On the operator's side of a manual shear, sheets up to 1000 mm wide are pushed against an adjustable stop that lies across the table, square to the feed or turned by up to 20 degrees, and sets the cut to within 1 mm. Two table slots run 346 mm to either side of a middle line, and at one end, the right one's front and the left one's rear, each bends inward to 137 mm from that line, so that a nut can move in when the stop is turned; in each, a nut with an M10 thread that starts 2 mm below the table top takes a hand knob with a 24 mm hub and a stud 30 mm long. From the same line a side fence stands 612 mm to the right, and the table ends 640 mm to the left. Sliding a 32 kg sheet takes about 100 N, which may land anywhere along the stop; the workshop is unheated, and 300 stops are needed a year.

The stop has to stay straight within a small part of a millimetre while a heavy sheet is pushed at it. A flat bar 32 mm wide and 15 mm thick does this on its two knobs. It reaches 215 mm past the right one, and 100 N at that end bends it by 100 x 215² x 907 / (3 x 210 000 x 41 000) = 0.16 mm.

The thickness also suits the knobs: of the 30 mm stud, 15 pass through the bar and 2 through the gap below, which leaves 13 mm in the nut. The two 11 mm holes are 692 mm apart, as the slots are.

At 1050 mm long, the bar meets 949 mm of a full-width sheet's edge. It is cut by laser from S235 plate, and only the edge that the sheet meets is ground. The two corners toward the operator are cut off by 22 mm. The bar is blackened.

CAD program (build123d, mm):

```python
"""Stop bar. Origin: in the middle of its underside, 36 mm to the right of the slots' middle line; the operator stands at -y."""

from build123d import *

SLOT_X = 346
STOP_L = 1050
STOP_W = 32
STOP_T = 15
STOP_MITRE = 22
STOP_X = 36
CLEARANCE = {3: 3.4, 5: 5.5, 6: 6.6, 8: 9, 10: 11, 12: 13.5, 16: 17.5}
BELOW = (Align.CENTER, Align.CENTER, Align.MAX)


def drill(places, d, depth):
    with Locations(*places):
        Cylinder(d / 2, depth, align=BELOW, mode=Mode.SUBTRACT)


def round_corners(sketch, corners):
    """Fillets the sketch at each corner (x, y, radius)."""
    for x, y, radius in corners:
        fillet(sketch.vertices().sort_by_distance((x, y, 0))[0], radius)


def outline(plane, *corners):
    """A polygon on the plane; a corner (x, y, radius) is rounded."""
    points = [corner[:2] for corner in corners]
    if sum(a[0] * b[1] - a[1] * b[0] for a, b in zip(points, points[1:] + points[:1])) < 0:
        points.reverse()
    with BuildSketch(plane) as sketch:
        Polygon(*points, align=None)
        round_corners(sketch, [corner for corner in corners if len(corner) == 3])
    return sketch.sketch


def symmetric(*half):
    """The corners of a right half, followed by their mirror images."""
    return [*half, *[(-corner[0], *corner[1:]) for corner in reversed(half)]]


with BuildPart() as bar:
    extrude(outline(Plane.XY, *symmetric((STOP_L / 2 - STOP_MITRE, -STOP_W / 2), (STOP_L / 2, STOP_MITRE - STOP_W / 2), (STOP_L / 2, STOP_W / 2))),
            amount=STOP_T)
    drill([Pos(x - STOP_X, 0, STOP_T) for x in (-SLOT_X, SLOT_X)], CLEARANCE[10], STOP_T)

result = bar.part
```
